This is the body of a 5 N m servo motor that is washed with hot jets and chlorinated foam; 1,200 a year. Distances run rearward from the mounting face, which has a 95 j6 spigot 3 mm high, four M8 threads on a 115 mm circle and a face O-ring of 2.6 mm cord. It holds a 40 x 7 shaft seal (1 to 8 mm), a 52 x 15 bearing (12 to 27 mm) with an M56 x 1 retainer behind it, and a potted stator of 100 mm diameter (47 to 103 mm), shrunk in with 0.09 mm of interference. A 52 mm slinger on the shaft turns inside the spigot, from the mounting face to 3 mm ahead of it, with 0.5 mm of room round it. A bearing carrier with a 100.4 mm spigot seats at 168 mm on four M3 screws and a 3 mm dowel on a 106.4 mm circle, and an M114 x 1 cover closes the end at 193 mm. An M25 x 1.5 gland with a 38.5 mm foot enters at 141.5 mm, midway between two M8 threads, and an M5 air port 45 degrees round from it. The front bearing brings 800 N sideways, and peak torque is 14 N m.

Chlorides and jets call for 316 with no outside seam, so flange, front wall and shell are one piece. A forged cup saves most of the steel that bar would waste, and it is turned all over and polished.

The shell is 120 mm outside, which leaves 10 mm round the stator to carry its heat. The flange grows to 132 mm through large radii that drain. A step of 128 mm diameter, 2 mm deep, holds the face O-ring outside the M8 holes and squeezes it by 23%.

The bearing's seat stops 1 mm short of the bearing's back, so the retainer clamps the ring and not the housing. A groove of 103 mm diameter behind the stator fills with resin and keys the stator in. The gland's flat is 43 mm square and 56 mm from the axis; it takes the whole foot and still leaves 5.7 mm of wall for the thread. The carrier's shoulder is 6 mm wide, enough for its M3 threads.

The model, in FreeCAD:

```python
"""Housing. Flange, front wall and shell are one forging, turned all over, so that the outside has no joint.

z = 0 is the mounting face and the rear lies toward -z, so distances rearward are negative here; the gland is at +y."""

import math
import FreeCAD as App
import Part
from FreeCAD import Vector

BOLT_CIRCLE, BOLT_D, BOLT_PITCH, BOLT_ANGLE = 115, 8, 1.25, 45
BOLT_DEPTH = 10  # of the thread
PILOT_D, PILOT_H = 95, 3
FLANGE_D, RIM_END, BLEND_END = 132, -10, -18
RING_SEAT_D = 128
RING_SEAT_H = 2
BODY_D = 120
HOUSING_END = -193
GLAND_STATION, GLAND_FLAT, GLAND_FLAT_L, FLAT_ROOT = -141.5, 56, 43, 1.5
PURGE_ANGLE, PURGE_FLAT, PURGE_FLAT_L = 45, 59.4, 16
COVER_THREAD, COVER_PITCH, COVER_THREAD_L = 114, 1, 8
MOUTH_D, COVER_STOP = 116, -186.5  # the smooth bore that takes the cover's seals, and its floor
SLINGER_D = 52
SLINGER_GAP = 0.5
RECESS_FLOOR = -1  # level with the shaft seal's face
BEARING_PRESS = 0.01
LEAD_IN, EDGE = 0.5, 0.3  # chamfers
SEAL_D = 40
SEAL_FLOOR = -8
THROAT_D, THROAT_END, FRONT_SHOULDER_D = 36, -10, 44
FRONT_BEARING = dict(bore=25, outside=52, width=15, ring=33.6)  # 6205-2Z C4, since the warm 316 shaft swells its inner ring
FRONT_SEAT = -12
FRONT_BACK = FRONT_SEAT - FRONT_BEARING["width"]
RETAINER_D = 56
FLOOR = -34  # inner face of the front wall
STATOR_D = 100
SHEET, SHEETS, STACK_FRONT = 0.35, 160, -47
STACK = SHEET * SHEETS
STACK_BACK = STACK_FRONT - STACK
STACK_STOP_D, LEAD_ROOM_D = STATOR_D - 3, STATOR_D + 0.5
ANCHOR_D, ANCHOR = STATOR_D + 3, (STACK_BACK - 9, STACK_BACK - 5)  # a groove that the resin fills, so that the stator cannot back out
CARRIER_FACE = -168
CARRIER_CIRCLE = 106.4
CARRIER_SCREW = 3
CARRIER_PITCH = 0.5
CARRIER_TAP = 6
DOWEL_D = 3
DOWEL_IN = 5
DOWEL_DRILL = 6.5
PORT_THREAD = 25
PURGE_THREAD = 5

X, Y, Z = Vector(1, 0, 0), Vector(0, 1, 0), Vector(0, 0, 1)
ORIGIN = Vector(0, 0, 0)


def R(size):
    """A rounded corner."""
    return ("R", size)


def C(size):
    """A chamfered corner."""
    return ("C", size)


def polar(radius, angle):
    return (radius * math.cos(math.radians(angle)), radius * math.sin(math.radians(angle)))


def outline(corners, x_dir, y_dir):
    """A face through corners (x, y), (x, y, R(..)) or (x, y, C(..))."""
    points = [x_dir * c[0] + y_dir * c[1] for c in corners]
    pieces = []
    for i, corner in enumerate(corners):
        point = points[i]
        if len(corner) == 2:
            pieces.append([point])
            continue
        kind, size = corner[2]
        back = (points[i - 1] - point).normalize()
        ahead = (points[(i + 1) % len(points)] - point).normalize()
        if kind == "C":
            pieces.append([point + back * size, point + ahead * size])
        else:
            half_angle = back.getAngle(ahead) / 2
            reach = size / math.tan(half_angle)
            middle = point + (back + ahead).normalize() * (size / math.sin(half_angle) - size)
            pieces.append([point + back * reach, middle, point + ahead * reach])
    edges = []
    for i, piece in enumerate(pieces):
        edges.append(Part.LineSegment(pieces[i - 1][-1], piece[0]).toShape())
        if len(piece) == 2:
            edges.append(Part.LineSegment(*piece).toShape())
        elif len(piece) == 3:
            edges.append(Part.Arc(*piece).toShape())
    return Part.Face(Part.Wire(edges))


def half_section(corners):
    """The half section of a round piece, through corners (diameter, z)."""
    return outline([(d / 2, *rest) for d, *rest in corners], X, Z)


def drill_depth(depth, pitch):
    """A blind hole is drilled three pitches deeper than its thread."""
    return depth + math.ceil(3 * pitch * 2) / 2


def point_h(d):
    return d / 2 * math.tan(math.radians(20))


def tap_drill(d, pitch):
    return round(d - pitch + 0.01, 1)


def tapped_hole(d, pitch, depth):
    """The room of a blind tapped hole, from z = 0 down, with its countersink and the drill's point."""
    core, deep, mouth = tap_drill(d, pitch), drill_depth(depth, pitch), d + 0.4
    section = half_section([(0, 0), (mouth, 0), (d, (d - mouth) / 2), (d, -depth), (core, -depth), (core, -deep), (0, -deep - point_h(core))])
    return section.revolve(ORIGIN, Z, 360)


def ring(outside, bore, z0, z1):
    base = Vector(0, 0, z0)
    return Part.makeCylinder(outside / 2, z1 - z0, base).cut(Part.makeCylinder(bore / 2, z1 - z0, base))


RECESS_D = SLINGER_D + 2 * SLINGER_GAP
COVER_CORE = COVER_THREAD - 1.1 * COVER_PITCH
COVER_THREAD_END = COVER_STOP + COVER_THREAD_L
RELIEF_W = 2.5  # at the end of each turned thread
SEAT_END = FRONT_BACK + 1  # the bearing stands proud of its seat, so that the retainer clamps it
RETAINER_THREAD_END = SEAT_END - RELIEF_W
HOUSING_FRONT = [(RECESS_D, PILOT_H, C(0.2)), (PILOT_D, PILOT_H, R(1)), (PILOT_D, 0, R(0.5)), (RING_SEAT_D, 0, R(0.3)), (RING_SEAT_D, -RING_SEAT_H, R(0.5)),
                 (FLANGE_D, -RING_SEAT_H, R(0.5)), (FLANGE_D, RIM_END, R(4)), (BODY_D, BLEND_END, R(10))]
HOUSING_MOUTH = [(RECESS_D, RECESS_FLOOR, R(0.4)), (SEAL_D, RECESS_FLOOR, C(EDGE)), (SEAL_D, SEAL_FLOOR), (THROAT_D, SEAL_FLOOR)]
COVER_SEAT = [(MOUTH_D, HOUSING_END, C(LEAD_IN)), (MOUTH_D, COVER_STOP)]
HOUSING_BORE = [(COVER_CORE, CARRIER_FACE), (LEAD_ROOM_D, CARRIER_FACE, C(EDGE)), (LEAD_ROOM_D, STACK_BACK - 3), (STATOR_D, STACK_BACK - 2),
                (STATOR_D, STACK_FRONT), (STACK_STOP_D, STACK_FRONT), (STACK_STOP_D, FLOOR, R(1))]
BEARING_SEAT = [(FRONT_BEARING["outside"], SEAT_END, C(LEAD_IN)), (FRONT_BEARING["outside"], FRONT_SEAT), (FRONT_SHOULDER_D, FRONT_SEAT)]
THROAT = [(FRONT_SHOULDER_D, THROAT_END, R(1)), (THROAT_D, THROAT_END)]
DOWEL_AT = (0, -CARRIER_CIRCLE / 2)


def dowel_hole():
    reamed, drilled = DOWEL_D - BEARING_PRESS, DOWEL_D - 0.2
    section = half_section([(0, 0), (reamed, 0), (reamed, DOWEL_IN), (drilled, DOWEL_IN), (drilled, DOWEL_DRILL), (0, DOWEL_DRILL + point_h(drilled))])
    return section.revolve(ORIGIN, Z, 360)


def inside_thread(d, start, end):
    """The corners of a turned thread and of the relief behind it."""
    return [(d, start), (d, end), (d + 0.4, end), (d + 0.4, end + RELIEF_W)]


rear = [*COVER_SEAT, *inside_thread(COVER_THREAD, COVER_STOP, COVER_THREAD_END), (COVER_CORE, COVER_THREAD_END + RELIEF_W)]
front = [*inside_thread(RETAINER_D, FLOOR, RETAINER_THREAD_END), *BEARING_SEAT, *THROAT]
section = half_section([*HOUSING_FRONT, (BODY_D, HOUSING_END), *rear, *HOUSING_BORE, *front, *HOUSING_MOUTH[::-1]])
housing = section.revolve(ORIGIN, Z, 360)
housing = housing.cut(ring(ANCHOR_D, STATOR_D, *ANCHOR))
bolt_hole = tapped_hole(BOLT_D, BOLT_PITCH, BOLT_DEPTH)
for i in range(4):
    housing = housing.cut(bolt_hole.translated(Vector(*polar(BOLT_CIRCLE / 2, BOLT_ANGLE + 90 * i), 0)))

# The shoulder that takes the carrier
carrier_hole = tapped_hole(CARRIER_SCREW, CARRIER_PITCH, CARRIER_TAP).rotated(ORIGIN, X, 180)
for i in range(4):
    housing = housing.cut(carrier_hole.translated(Vector(*polar(CARRIER_CIRCLE / 2, BOLT_ANGLE + 90 * i), CARRIER_FACE)))
housing = housing.cut(dowel_hole().translated(Vector(*DOWEL_AT, CARRIER_FACE)))

# The gland's flat and its port
half = GLAND_FLAT_L / 2
flat = outline([(GLAND_FLAT, GLAND_STATION - half, R(FLAT_ROOT)), (BODY_D, GLAND_STATION - half), (BODY_D, GLAND_STATION + half), (GLAND_FLAT, GLAND_STATION + half, R(FLAT_ROOT))], Y, Z)
flat.translate(Vector(-BODY_D / 2, 0, 0))
housing = housing.cut(flat.extrude(Vector(BODY_D, 0, 0)))
housing = housing.cut(Part.makeCylinder(PORT_THREAD / 2, 15, Vector(0, GLAND_FLAT, GLAND_STATION), Vector(0, -1, 0)))

# The purge port
purge_flat = Part.makeBox(2, BODY_D / 2, PURGE_FLAT_L, Vector(PURGE_FLAT, -BODY_D / 4, GLAND_STATION - PURGE_FLAT_L / 2))
purge_port = Part.makeCylinder(PURGE_THREAD / 2, 15, Vector(PURGE_FLAT, 0, GLAND_STATION), Vector(-1, 0, 0))
for tool in (purge_flat, purge_port):
    housing = housing.cut(tool.rotated(ORIGIN, Z, 90 + PURGE_ANGLE))

result = housing
Part.show(result)
```
